The steel core of a 0.37 kW motor's rotor carries the flux between the stator and an aluminium cage that is cast into it. Its drive-end face is z = 0.

Around it is a stator with a 67 mm bore, 70 mm long from z 0, with 24 slots. The air gap is to be 0.25 mm all round once the rotor is finished. The shaft's seat is 22.06 mm in diameter and 70 mm long, and a 25 mm collar stops the core at z 70.

The cage needs about 750 mm² of aluminium running through the core, spread evenly round it near the outside. The melt must not escape to the outer surface.

The motor has four poles on 50 Hz and turns at 1,400 rpm, in either direction. A jam asks 3.0 Nm of it; allow 13 % more. It should start smoothly from any position. Plan for 20,000 a year.

To leave a 0.25 mm gap in the 67 mm bore, the core is 66.5 mm across. It is stacked 70 mm long from stamped M400-50A sheets, which keep eddy currents down. I stamp it 0.4 mm oversize and grind it on the shaft's centres after the cage is cast and the shaft pressed in. The finished surface then runs true to the bearings.

There are 22 slots of 34 mm², which gives the 750 mm² of aluminium. With 22 against the stator's 24, the teeth can't all line up at once and hold the rotor when it starts. The stack is also twisted by 15 degrees, one stator slot, which evens out the pull.

The slots are pear-shaped, so the steel teeth between them stay about 4.1 mm wide from top to bottom. Each slot is closed by a bridge, 0.85 mm after grinding, which keeps the melt in.

The bore is 22 mm and grips the shaft by 0.06 mm.

The model, in build123d:

```python
"""Rotor core."""

from functools import cache
from build123d import *

STACK = 70
STATOR_BORE = 67
AIR_GAP = 0.25
SLOTS = 24
BARS = 22
ROTOR_BORE = 22
ROTOR_D = STATOR_BORE - 2 * AIR_GAP
SKEW = 360 / SLOTS


def turned(outline):
    with BuildPart() as part:
        with BuildSketch(Plane.XZ):
            Polygon(*outline, align=None)
        revolve(axis=Axis.Z)
    return part.part


def tube(bore, d, z0, z1):
    return turned([(bore / 2, z0), (d / 2, z0), (d / 2, z1), (bore / 2, z1)])


def around(shape, count, start=0):
    return [Rot(0, 0, start + k * 360 / count) * shape for k in range(count)]


def join(*features, mode=Mode.ADD):
    """Adds features, or lists of them, to the piece in hand."""
    add([one for feature in features for one in (feature if isinstance(feature, list) else [feature])], mode=mode)


def cut(*features):
    join(*features, mode=Mode.SUBTRACT)


@cache
def rotor_bars():
    """Pear-shaped bars between parallel teeth, skewed by one stator slot."""
    with BuildSketch() as bar:
        with BuildLine():
            outer = CenterArc((30.2, 0), 2.2, -98, 196)
            inner = CenterArc((23.4, 0), 1.3, 98, 164)
            Line(outer @ 1, inner @ 0)
            Line(inner @ 1, outer @ 0)
        make_face()
    return around(Solid.extrude_linear_with_rotation(bar.face(), (0, 0, 0), (0, 0, STACK), SKEW), BARS)


@cache
def rotor_stack(d):
    with BuildPart() as part:
        add(tube(ROTOR_BORE, d, 0, STACK))
        cut(rotor_bars())
    return part.part


result = rotor_stack(ROTOR_D)
```
